Inside a small robot's gearmotor, two acetal half shafts must be tied into one axle, with a loose gear of 2.15 mm bore turning between them. From the inboard end of the space for this piece, in mm, one half shaft has a seat from 0 to 6.55 and the other from 13.6 to 25; both seats are bored 1.98, the outboard one narrowing to 1.88 over its last 3.2; the gear runs from 6.7 to 13.45 and is slipped on from the outboard end after the inboard half shaft. The axle's bearings are at -0.25 and 17.25, and a wheel at 36.8 pushes sideways with 39.3 N when someone leans on the robot; the piece works in light grease, and the need is 20,000 a year.

The inner bearing carries 39.3 × 19.55/17.5 = 44 N. At 13.6 mm, where the outer half shaft begins, the moment is 44 × 13.85, about 608 N·mm. The gear's bore allows a 2 mm rod, with a section modulus of 0.785 mm³, so the stress is about 770 MPa. Mild steel would bend, so the rod is 42CrMo4 hardened to 50 HRC.

It is 25 mm long and fills both seats. Cold heading suits a plain pin at this number: it cuts, points and reduces the rod without chips. Hardening follows the knurling.

A straight knurl 2.5 mm long near each end bites into the acetal and stops the half shafts turning or creeping off. The inboard knurl is 2.04 mm over its crests. The outboard 3.2 mm is reduced to 1.9 mm, so its crests stand at 1.94 mm, below the shank. The gear passes over them without having its bore scored.

The part in CadQuery (millimetres):

```python
"""Axle rod. Hardened. It ties the two half shafts together, and runs on into the wheel's hub to carry the bending.
The idler gear goes on over the tip, whose knurl stays under the shank's diameter."""

import cadquery as cq

KNURL = 0.04
PIN_D = 2
PIN_CHAMFER = 0.2
ROD_Z, ROD_TIP_D, ROD_TIP_LEN, KNURL_LEN = (-8, 17), 1.9, 3.2, 2.5
ROD_LEN = ROD_Z[1] - ROD_Z[0]
ROD_KNURLS = ((0.5, PIN_D), (ROD_LEN - PIN_CHAMFER - KNURL_LEN, ROD_TIP_D))  # start along the rod, diameter before knurling


def rod_profile():
    """Half the axle rod's section before it is knurled, from its inboard end."""
    r, tip, step = PIN_D / 2, ROD_TIP_D / 2, ROD_LEN - ROD_TIP_LEN
    return [(0, 0), (r - PIN_CHAMFER, 0), (r, PIN_CHAMFER), (r, step), (tip, step + PIN_CHAMFER), (tip, ROD_LEN - PIN_CHAMFER), (tip - PIN_CHAMFER, ROD_LEN), (0, ROD_LEN)]


rod = cq.Workplane("XZ").polyline(rod_profile()).close().revolve(360, (0, 0, 0), (0, 1, 0))
for start, d in ROD_KNURLS:  # straight knurls, drawn over their crests
    rod = rod.union(cq.Workplane("XY", origin=(0, 0, start)).circle((d + KNURL) / 2).extrude(KNURL_LEN))

result = rod
```
